For a toy astronaut 83 mm tall, design the left arm, which reaches from the shoulder to a control bar. 100,000 are needed a year.

Datum: the shoulder's axis, where it crosses the figure's middle plane. x runs toward the hand, y outward, z upward across the arm.

- Shoulder: the torso ends at y 15.1. It has a round eye of 3.9 mm, half in each of two shells that close round the arm. The eye's inner face is at y 13.2, with free room behind it.
- Hand: the bar's end face is at y 20. It has a groove 2.5 mm wide, whose closed end lies round x 26.7, z 0. From there the groove runs toward the torso and downward, at 34° to x, and is open at the bar's back. The bar's end wall is 1.3 mm thick.
- Once built, the arm does not move. It must not come out while the torso is closed.
- It sees only handling by children, outdoors.
- The outer side and top are in view; the underside is not.

Because the torso closes round the shoulder, the arm can have a headed peg that no pull brings out. Its neck is 3.8 mm in the 3.9 mm eye, and its head is 5.4 mm across, just behind the eye's inner face.

At the other end a 2.4 mm peg points inward from the hand. It reaches 1.6 mm past the bar's end face, through the 1.3 mm wall. With both ends held, the arm cannot swing.

ABS takes a child's handling, and injection moulding gives the sleeve's shape at no extra cost per piece. The mould parts at z 0, through the middle of both pegs, so neither needs a side core. A solid arm some 12 mm deep would sink as it cools, so a pocket from the hidden underside hollows it. A flat roof 2.2 mm above the parting would leave 2.3 mm of plastic above it at the wrist, but up to 4 mm at the shoulder, where the top could still sink. So the roof follows the arm's top: it leaves 2.3 mm at the wrist, 2.5 mm over the crown of the shoulder and some 3 mm at most beside it. Fingers, shoulder cap and cuff are marked by shallow grooves on top, in the line of draw.

The part in CadQuery (millimetres):

```python
"""Arm left. Along x from the shoulder; it is cored out from below."""

import math
import cadquery as cq

DRAFT = 1.0
SLOPE = math.tan(math.radians(DRAFT))
LEAD_IN = 0.3
SIDES = (1, -1)
FIGURE_X = 16
SHOULDER_Y, SHOULDER_Z, SHOULDER_D, SHOULDER_IN = 15.1, 77.5, 3.8, 13.2
HAND_X, HAND_Z, HAND_PEG_D = 38.2, 62.6, 2.4
ARM = [(-6.4, 8, 24, 6), (0.5, 9, 25, 6.2), (5, 12.4, 26.2, 5.9), (7, 14.6, 26.2, 5.3), (9, 15.2, 27.2, 5.7), (15, 18, 28.6, 5),
       (19.5, 19.8, 30.6, 5.2), (21.6, 21.4, 30.4, 4.5), (25, 21.2, 31.2, 4.9), (31.4, 21.4, 31, 4.7)]  # along, inner, outer, half depth
ARM_SEAMS = (6.6, 22)  # along: the edges of the shoulder cap and of the cuff
ARM_POCKET = [(-3, 17.4), (6, 17.6), (15, 20.4), (22, 23.6), (28.2, 23.6), (28.2, 28.8), (21, 28), (-3, 21.2)]
CONSOLE_HALF = 20


def section(x, y0, y1, depth, n, slope):
    """The outline across x: y0 to y1 wide at z 0, depth high both ways; n is 2 for an ellipse and 6 for nearly square."""
    y, half, edges = (y0 + y1) / 2, (y1 - y0) / 2, []
    lean = min(slope * depth, 0.6 * half)
    turns = [k * math.pi / 200 for k in range(201)]
    rise = [math.sin(t) ** (2 / n) if 0 < k < 200 else 0 for k, t in enumerate(turns)]
    for high in (depth, -depth):
        fine = [(y + (half - lean * r) * math.copysign(abs(math.cos(t)) ** (2 / n), math.cos(t)), high * r) for t, r in zip(turns, rise)]
        run = [0.0]
        for a, b in zip(fine, fine[1:]):
            run.append(run[-1] + math.dist(a, b))
        between = []
        for k in range(1, 12):
            s = run[-1] * k / 12
            i = sum(length <= s for length in run) - 1
            t = (s - run[i]) / (run[i + 1] - run[i])
            between.append([a + (b - a) * t for a, b in zip(fine[i], fine[i + 1])])
        ways = [cq.Vector(0, -lean, way * high).normalized() * (run[-1] / 12) for way in SIDES]
        edges.append(cq.Edge.makeSpline([cq.Vector(x, *p) for p in (fine[0], *between, fine[-1])],
                                        tangents=ways, parameters=[float(k) for k in range(13)], scale=False))
    return cq.Wire.assembleEdges(edges)


def domed(end, row, depth):
    """Rows that round off the stretch from an end toward the next row, over that depth."""
    rows = []
    for f in (0.1, 0.22, 0.35, 0.5, 0.65, 0.8, 0.9, 0.97, 1):
        t = depth * (1 - math.sqrt(1 - f * f)) / abs(row[0] - end[0])
        x, y0, y1, z, n = (u + (v - u) * t for u, v in zip(end, row))
        y = (y0 + y1) / 2
        rows.append((x, y + (y0 - y) * f, y + (y1 - y) * f, z * f, n))
    return rows


def even(rows, count):
    """Rows at even steps, on curves that pass through the given ones and never overshoot them."""
    steps = [math.hypot(b[0] - a[0], max(abs(v - u) for u, v in zip(a[1:4], b[1:4]))) for a, b in zip(rows, rows[1:])]
    rates = [[(v - u) / h for u, v in zip(a, b)] for a, b, h in zip(rows, rows[1:], steps)]
    slopes = [rates[0], *([2 * p * q / (p + q) if p * q > 0 else 0 for p, q in zip(a, b)] for a, b in zip(rates, rates[1:])), rates[-1]]
    out = []
    for i in range(count):
        s, k = i * sum(steps) / (count - 1), 0
        while k < len(steps) - 1 and s > steps[k]:
            s, k = s - steps[k], k + 1
        t, h = s / steps[k], steps[k]
        out.append([(1 + 2 * t) * (1 - t) ** 2 * a + t * (1 - t) ** 2 * h * p + t * t * (3 - 2 * t) * b + t * t * (t - 1) * h * q
                    for a, b, p, q in zip(rows[k], rows[k + 1], slopes[k], slopes[k + 1])])
    return out


def near(table):
    """Each row between its neighbours."""
    return zip(table[:1] + table[:-1], table, table[1:] + table[-1:])


def body(rows, wall=0.0, ends=(1, 1), count=22):
    """A smooth solid along x through rows (x, y0, y1, half depth, n), widest at z 0, from which it has draft both ways.

    ends: the depth of a dome at the first and the last row. wall: the room inside instead.
    """
    if wall:
        rows = [(r[0], *(r[i] + wall * math.hypot(1, (b[i] - a[i]) / (b[0] - a[0])) * (1 if i == 1 else -1) for i in (1, 2, 3)), r[4])
                for a, r, b in near(rows)]
    for way, depth in zip(SIDES, ends):
        first, *rest = rows[::way]
        first = (first[0] + way * wall, *first[1:])
        rows = (domed(first, rest[0], max(depth - wall, 1)) + rest)[::way]
    sections = []
    for a, r, b in near(even(rows, count)):
        steep = min(math.hypot(1, max(abs(b[1] - a[1]), abs(b[2] - a[2])) / (b[0] - a[0])), 4)
        sections.append(section(*r, 1.5 * SLOPE * steep))
    return cq.Workplane(obj=cq.Solid.makeLoft(sections))


def sleeve(wall):
    return body([(x, y0, y1, r, 2.8 if x > 24 else 2.2) for x, y0, y1, r in ARM], wall, ends=(5.6, 3.8), count=36)


ARM_L = math.hypot(SHOULDER_Z - HAND_Z, HAND_X - FIGURE_X)

flank = (
    cq.Workplane("YZ", origin=(-10, 0, 0))
    .polyline([(0, -9), (SHOULDER_Y + 0.4, -9), (SHOULDER_Y + 0.15, 0.3), (SHOULDER_Y + 0.4, 9), (0, 9)])
    .close()
    .extrude(24)
)
arm = sleeve(0).cut(flank)

# 2.5 beneath the arm's top, but nowhere lower than z 2.2
roof = cq.Workplane("XY").box(50, 35, 4.8, centered=False).translate((-10, 5, 2.2)).cut(sleeve(2.5))
pocket = (
    cq.Workplane("XY", origin=(0, 0, -7))
    .placeSketch(cq.Sketch().polygon([*ARM_POCKET, ARM_POCKET[0]]).vertices().fillet(1.4))
    .extrude(12, taper=DRAFT)
    .cut(roof)
)
arm = arm.cut(pocket)

core = sleeve(0.35)
fingers = (
    cq.Workplane("XY", origin=(ARM_L - 0.5, 0, 0))
    .pushPoints([(0, y) for y in (24, 26.2, 28.4)])
    .box(40.5 - ARM_L, 0.5, 8, centered=(False, True, False))
)
arm = arm.cut(fingers.cut(core))
seams = (
    cq.Workplane("XY", origin=(0, SHOULDER_Y + 0.6, 0.3))
    .pushPoints([(x, 0) for x in ARM_SEAMS])
    .box(0.7, 40 - SHOULDER_Y - 0.6, 7.7, centered=False)
)
arm = arm.cut(seams.cut(core))

neck = SHOULDER_Y - SHOULDER_IN + 0.1  # the head of this peg is shut in between the figure's shells
shoulder_peg = (
    cq.Workplane("XZ", origin=(0, SHOULDER_Y + 1, 0))
    .circle(SHOULDER_D / 2)
    .extrude(neck + 1)
    .faces("<Y")
    .workplane()
    .circle(2.7)
    .extrude(1.2)
)
hand_peg = (
    cq.Workplane("XZ", origin=(ARM_L, 21.5 + 1, 0))
    .circle(HAND_PEG_D / 2)
    .extrude(21.5 - CONSOLE_HALF + 1.6 + 1)
    .faces("<Y")
    .chamfer(LEAD_IN)
)

result = arm.union(shoulder_peg).union(hand_peg)
```
